- Closes the oil-filled gear room in the side of a robot's wrist, and takes knocks from workpieces.
- Datum: the middle of the joint face.
- The wrist's machined rim is 236 × 172 with corners of about 46 radius. The opening in it is 208 × 141 with its middle at (5.5, 0), which leaves only 8 of rim at the tool end (+x). It has M5 threads at (±72, ±78), (0, ±78) and (−110, ±30).
- Inside, three M5 screw heads on the gear shafts stand up to 3.2 proud of the joint face, at (−41, 0), (65, 0) and (12, −34). They turn or sit still, but must not touch.
- Warm gear oil stands against the cover, and lies on it when the wrist rolls. The room has no breather, so warming by 60 °C adds about 0.3 bar. Outside, dust and water to IP54.
- 1,500 a year.

A shallow lid that opens in one direction, needed 1,500 times a year, repays a metal mould. I choose gravity die casting in A356, with 3° of draft on the rim and 10° on the raised panel.

The screw heads rule out a flat plate on the joint. A hollow 14 deep leaves nearly 11 over them, and 8 of metal remains above it against knocks. Total height is 22.

Oil tightness depends on the rim. Along both sides and the rear it gives a sealing band about 16 wide with the screws near its middle. At the tool end the wrist's opening leaves only 8, too narrow for a screw, and the nearest two screws are 156 apart. The 0.3 bar pushes on the cover with about 840 N, or 105 N per screw. If the cover's rim alone, 16 wide and 12 thick, bore a quarter of that across the tool end, it would bow by 5 × 210 × 156³ / (384 × 72,000 × 2,304) = 0.06; the raised panel makes it stiffer still. The gasket compound must therefore be an elastic silicone, which follows that, in an unbroken bead. The joint face is milled flat for it from 3 of stock. Eight 5.5 holes are drilled, each with an 11 spot face that leaves 10 under the head. Where the panel's edge comes close, the spot face cuts into it. The panel narrows toward the tool end.

The model, in build123d:

```python
"""Side cover."""

import math
from collections import namedtuple
from build123d import *

STOCK = 4  # the most stock that a facing cut allows for; this cover has COVER_STOCK
LEAD_IN = 0.8
PITCH = {3: 0.5, 4: 0.7, 5: 0.8, 6: 1, 8: 1.25, 10: 1.5, 12: 1.75, 16: 2, 20: 2.5}
CLEARANCE = {3: 3.4, 4: 4.5, 5: 5.5, 6: 6.6, 8: 9, 10: 11, 12: 13.5, 16: 17.5, 20: 22}


def corners(x, y):
    return [(x, y), (-x, y), (-x, -y), (x, -y)]


CHEEK_RIM = 120
COVER_TOP = 142
CHEEK_REAR, CHEEK_H, CHEEK_R = -78, 172, 46
TWIST_SEAT = 162
WAYS = {"+X": ((1, 0, 0), (0, 1, 0)), "-X": ((-1, 0, 0), (0, 1, 0)), "+Y": ((0, 1, 0), (1, 0, 0)), "-Y": ((0, -1, 0), (1, 0, 0)), "+Z": ((0, 0, 1), (1, 0, 0)), "-Z": ((0, 0, -1), (1, 0, 0))}


def facing(way, x=0.0, y=0.0, z=0.0):
    """The place of a face that looks that way."""
    return Plane((x, y, z), x_dir=WAYS[way][1], z_dir=WAYS[way][0]).location


def spun(points, at=Location()):
    """A solid of revolution about z through corners (r, z), or (r, z, radius) where one is rounded."""
    with BuildPart() as part:
        with BuildSketch(Plane.XZ) as sketch:
            with BuildLine():
                Polyline([p[:2] for p in points], close=True)
            make_face()
            for r, z, radius in (p for p in points if len(p) == 3):
                fillet(sketch.vertices().sort_by_distance((r, z, 0))[0], radius)
        revolve(axis=Axis.Z)
    return at * part.part


def rod(d, z0, z1, at=Location(), bore=0):
    return spun([(bore / 2, z0), (d / 2, z0), (d / 2, z1), (bore / 2, z1)], at)


def pad(w, h, depth, at, r=10, draft=3, edge=3):
    """A drafted block with round corners whose top, w by h, lies at that place."""
    grow = depth * math.tan(math.radians(draft))
    with BuildPart() as part:
        with BuildSketch(Plane.XY.offset(-depth)):
            RectangleRounded(w + 2 * grow, h + 2 * grow, r + grow)
        extrude(amount=depth, taper=draft)
        if edge:
            fillet(part.edges().group_by(Axis.Z)[-1], edge)
    return at * part.part


def raised(points, height, at, draft=1.5, edge=0):
    """A drafted block that stands at that place, on an outline through rounded corners (x, y, radius)."""
    with BuildPart() as part:
        with BuildSketch() as sketch:
            with BuildLine():
                Polyline([p[:2] for p in points], close=True)
            make_face()
            for x, y, radius in points:
                fillet(sketch.vertices().sort_by_distance((x, y, 0))[0], radius)
        extrude(amount=height, dir=(0, 0, 1), taper=draft)
        if edge:
            fillet(part.edges().group_by(Axis.Z)[-1], edge)
    return at * part.part


def both_sides(points):
    """An outline that is symmetric about the x axis, from its corners on the +y side."""
    return [*points, *((x, -y, *rest) for x, y, *rest in points[::-1])]


Seat = namedtuple("Seat", "at d height inner fit free reach points", defaults=(0, False, False, 0, ((0, 0),)))
Flat = namedtuple("Flat", "at w h height")
Rim = namedtuple("Rim", "at d keep height behind", defaults=(False,))  # a ring face round what is kept; behind: on a flange's far side
Port = namedtuple("Port", "at points length thread", defaults=(11,))  # a grease or fixture hole, closed by a taper plug M10 x 1
Slot = namedtuple("Slot", "at length w height")
Tapped = namedtuple("Tapped", "at points size depth drilled reach", defaults=(0, 0))
DRILL_POINT = math.tan(math.radians(20)) / 2
Drilled = namedtuple("Drilled", "at points d depth reamed reach point", defaults=(False, 0, DRILL_POINT))


def drill_depth(hole):
    return hole.drilled or hole.depth + 3 * PITCH[hole.size]


def cutter(cut):
    """The room that a feature takes out, one solid for each of its places."""
    if isinstance(cut, Flat):
        return [cut.at * Solid.make_box(cut.w, cut.h, cut.height, Plane((-cut.w / 2, -cut.h / 2, 0)))]
    if isinstance(cut, Slot):
        with BuildPart() as slot:
            with BuildSketch():
                SlotOverall(cut.length, cut.w)
            extrude(amount=cut.height)
        return [cut.at * slot.part]
    if isinstance(cut, Rim):
        return [rod(cut.d, 0, cut.height, cut.at, cut.keep)]
    if isinstance(cut, Port):
        tool = spun([(0, 3), (5, 3), (5, -cut.thread), (4.5, -cut.thread), (4.5, -cut.length), (0, -cut.length - 9 * DRILL_POINT)])
    elif isinstance(cut, Seat):
        r, h = cut.d / 2, cut.height
        mouth = [(r, h - LEAD_IN), (r + LEAD_IN + 0.2, h + 0.2), (0, h + 0.2)] if cut.fit else [(r, h), (0, h)]
        tool = spun([(0, 0), (r, 0), *mouth])
    elif isinstance(cut, Tapped):
        r, core, deep = cut.size / 2, (cut.size - PITCH[cut.size]) / 2, drill_depth(cut)
        tool = spun([(0, 0.1), (r, 0.1), (r, -cut.depth), (core, -cut.depth), (core, -deep), (0, -deep - 2 * core * DRILL_POINT)])
    else:
        tool = spun([(0, 0.1), (cut.d / 2, 0.1), (cut.d / 2, -cut.depth), (0, -cut.depth - cut.d * cut.point)])
    return [cut.at * Pos(x, y) * tool for x, y in cut.points]


def machine(cuts):
    """Cuts the features out of the part that is being built: faces and seats in turn, then all holes."""
    for cut in cuts:
        if isinstance(cut, (Seat, Flat, Rim, Slot)):
            add(cutter(cut), mode=Mode.SUBTRACT, clean=False)
    holes = [tool for cut in cuts if isinstance(cut, (Tapped, Drilled, Port)) for tool in cutter(cut)]
    if holes:
        add(holes, mode=Mode.SUBTRACT, clean=False)


def up(height):
    return Pos(0, 0, height)


CHEEK_L = TWIST_SEAT - 2 - CHEEK_REAR
COVER_T, COVER_SEAT, COVER_STOCK = COVER_TOP - CHEEK_RIM, 10, 3
COVER_SCREWS = [*corners(72, 78), (0, 78), (0, -78), (-110, 30), (-110, -30)]
SIDE_COVER_CUTS = [Flat(facing("-Z"), CHEEK_L + 20, CHEEK_H + 20, STOCK + 1), Drilled(facing("-Z"), COVER_SCREWS, CLEARANCE[5], COVER_SEAT + 1),
                   Seat(facing("+Z", z=COVER_SEAT), 11, COVER_T - COVER_SEAT + 1, points=COVER_SCREWS)]


def cover_dome(inset):
    """The outline of the cover's raised panel, which tapers toward the tool end, +x."""
    x, y = CHEEK_L / 2 - 4 - inset, CHEEK_H / 2 - 3 - inset
    return both_sides([(x, y - 42, 30), (-12, y, 120), (-x, y, CHEEK_R - 2 - inset)])


def side_cover_outer():
    with BuildPart() as part:
        add(pad(CHEEK_L - 3, CHEEK_H - 1, COVER_SEAT + 2 + COVER_STOCK, up(COVER_SEAT + 2), r=CHEEK_R - 1, edge=2))
        add(raised(cover_dome(0), COVER_T - COVER_SEAT, up(COVER_SEAT), draft=10, edge=9))
    return part.part


def side_cover_room():
    return raised(cover_dome(13), 20, up(COVER_T - 28), draft=3, edge=6)


with BuildPart() as part:
    add(side_cover_outer())
    add(side_cover_room(), mode=Mode.SUBTRACT)
    machine(SIDE_COVER_CUTS)

result = part.part
```
